Twelve spring stacks push up on this ring, which passes their force to a flat support ring above. Heights are measured down from the support ring's underside.

- Support ring: 345 mm outside, 240.5 bore.
- Conductor through the middle: 240 mm diameter, carrying 16 kA; the ring slides along it by about 1.4 mm in all.
- Spring stacks: 40 mm diameter, on a 142.5 mm radius, every 30°. The steel shim on each stack meets the ring 4 mm down.
- Guides, 20 mm diameter, stand inside the stacks and end 7 mm down, or 6.4 when cold.
- Another ring begins 27 mm down.
- Up to 6.3 kN per stack, in hot transformer oil. It must pass a 360 mm opening.

A closed ring round 16 kA must not be magnetic, so I use aluminium 6061-T6. It is turned, and then the twelve pockets are milled.

The pockets are 40.6 mm in diameter, which locates the 40 mm discs with 0.3 mm all round. They are 13 deep in a 17 mm ring. The 4 mm left above each one lies flat against the support ring, so it is squeezed and not bent. Under a 28 × 40 mm shim the pressure is 6,300 / 641 = 10 MPa.

The pocket depth also leaves the guides 3 mm of free height, 2.4 when cold.

The outside matches the support ring at 345 mm. The bore is 241 mm, 0.5 mm clear of the conductor all round, so the ring slides. That leaves only 1.7 mm of wall inside each pocket; it guides the discs sideways and carries none of the clamp force.

CAD program (CadQuery, mm):

```python
"""Gland ring. Z runs up from its underside; its top, at z = 17, lies against the support ring's underside."""

import cadquery as cq

EDGE = 1.5  # chamfer of rims
SUPPORT_R = 172.5
GLAND_T = 17
SPRINGS, SPRING_CIRCLE_R, SPRING_START = 12, 142.5, 15
POCKET_D, POCKET_DEPTH = 40.6, 13
BARREL_R = 120
RING_BORE_R = BARREL_R + 0.5

pockets = (
    cq.Workplane("XY")
    .polarArray(SPRING_CIRCLE_R, SPRING_START, 360, SPRINGS)
    .circle(POCKET_D / 2)
    .extrude(POCKET_DEPTH)
)

ring = (
    cq.Workplane("XY")
    .circle(SUPPORT_R)
    .extrude(GLAND_T)
    .edges("%CIRCLE")
    .chamfer(EDGE)
    .faces(">Z")
    .workplane()
    .hole(2 * RING_BORE_R)
    .cut(pockets)
)

result = ring
```
